Background: a push-on control tab of a power module, soldered to the circuit below and gripped by hard resin halfway up. Datum: the blade's axis at the heat sink's face, x along the blade's width, z up; mm.

- Top: a flat quick-connect blade to IEC 61210, 2.8 x 0.8, tip at z = 28, free above z = 20.
- Resin from z = 13 to 20 has to hold it against 53 N, push or pull.
- It rises through a floor slot of 3.3 x 1.3 at z = 14.4, which widens downward to z = 12.4.
- Solder pad at z = 3.5: x -5.9 to -2.5, y -2.5 to 0.3.
- The solder must not be strained as the module warms.
- It carries trigger pulses of 150 mA.
- Two per module make 400,000 a year.

The pad is 4.2 mm to the side of the blade, so the tab needs an arm as well as a foot. The arm crosses at z = 10.2 to 11.4, under the slotted floor. Below it a leg only 1.2 mm wide bends through an S to a flat sole, 2.8 x 2.2 mm. Slim and cranked, the leg gives as the module warms; 0.96 mm² is plenty for 150 mA.

Above the arm the blade is the full 2.8 x 0.8 mm. A 1.2 mm hole at z = 16.4 lets the resin run through and key it against the plug's force. The tip has 12° bevels on both faces and 0.5 mm corner chamfers to lead the plug on. The detent hole is 2.3 mm from the tip, farther than the standard's, so latching needs a check.

Brass strip is springy, solders well and stamps in a progressive die. Tin plating protects the contact.

CAD program (build123d, mm):

```python
"""Cathode tab."""

from math import radians, tan
from build123d import *

PLATE_T = 2.5
WIDTH = 21
CUP_Z = 14.4
CERAMIC_T = 0.38
FOIL_T = 0.3
CERAMIC_Z = PLATE_T + FOIL_T
FOIL_Z = CERAMIC_Z + CERAMIC_T
PAD_Z = FOIL_Z + FOIL_T
DECK_Z = 20
POTTING_Z = 18.4
ANCHOR_Z = (CUP_Z + POTTING_Z) / 2
BEND_R = 0.8
CRANK_Z = 8
TAB_W, TAB_T, TAB_TOP = 2.8, 0.8, 28
TAB_HOLE_D, TAB_HOLE_Z = 1.2, 25.7
TAB_CHAMFER, BEVEL_L, BEVEL_ANGLE = 0.5, 0.9, 12
TAB_HEEL, TAB_SHIFT = 3.4, -4.2  # S-shaped foot; those of the cathode tabs stand aside
LEG_W, LEG_Z, TAB_R = 1.2, (5.9, 11.4), 0.3  # a slim leg, which gives as the module warms
TAB_LINE = [(0, PAD_Z + TAB_T / 2), (-TAB_HEEL, PAD_Z + TAB_T / 2), (-TAB_HEEL, CRANK_Z), (0, CRANK_Z), (0, TAB_TOP)]


def bent_section(plane, line, thickness):
    """The edge view of a strip that is bent along a middle line."""
    with BuildSketch(plane) as section:
        with BuildLine():
            FilletPolyline(line, radius=BEND_R + thickness / 2)
        trace(line_width=thickness)
    return section.sketch


def tab_edge(side, shift):
    """Corners (x, z) up one edge of a control tab: foot, leg, blade."""
    blade, leg = side * TAB_W / 2, shift + side * LEG_W / 2
    top = LEG_Z[1] - LEG_W if side * shift < 0 else LEG_Z[1]
    return [(blade + shift, PAD_Z), (blade + shift, LEG_Z[0]), (leg, LEG_Z[0]), (leg, top), (blade, top),
            (blade, TAB_TOP - TAB_CHAMFER), (blade - side * TAB_CHAMFER, TAB_TOP)]


shift = TAB_SHIFT

with BuildPart() as blade:
    with BuildSketch(Plane.XZ) as front:
        Polygon(tab_edge(1, shift) + tab_edge(-1, shift)[::-1], align=None)
        fillet(front.vertices().filter_by_position(Axis.Y, PAD_Z + TAB_T, DECK_Z), TAB_R)
        with Locations((0, TAB_HOLE_Z), (0, ANCHOR_Z)):
            Circle(TAB_HOLE_D / 2, mode=Mode.SUBTRACT)
    extrude(amount=2 * TAB_HEEL, both=True)
    extrude(bent_section(Plane.YZ, TAB_LINE, TAB_T), WIDTH, both=True, mode=Mode.INTERSECT)
    # Lead-in bevel on both faces
    with BuildSketch(Plane.YZ):
        face = TAB_T / 2
        Polygon((face, TAB_TOP - BEVEL_L), (face, TAB_TOP), (face - BEVEL_L * tan(radians(BEVEL_ANGLE)), TAB_TOP), align=None)
        mirror(about=Plane.YZ)
    extrude(amount=TAB_W, both=True, mode=Mode.SUBTRACT)

result = blade.part
```
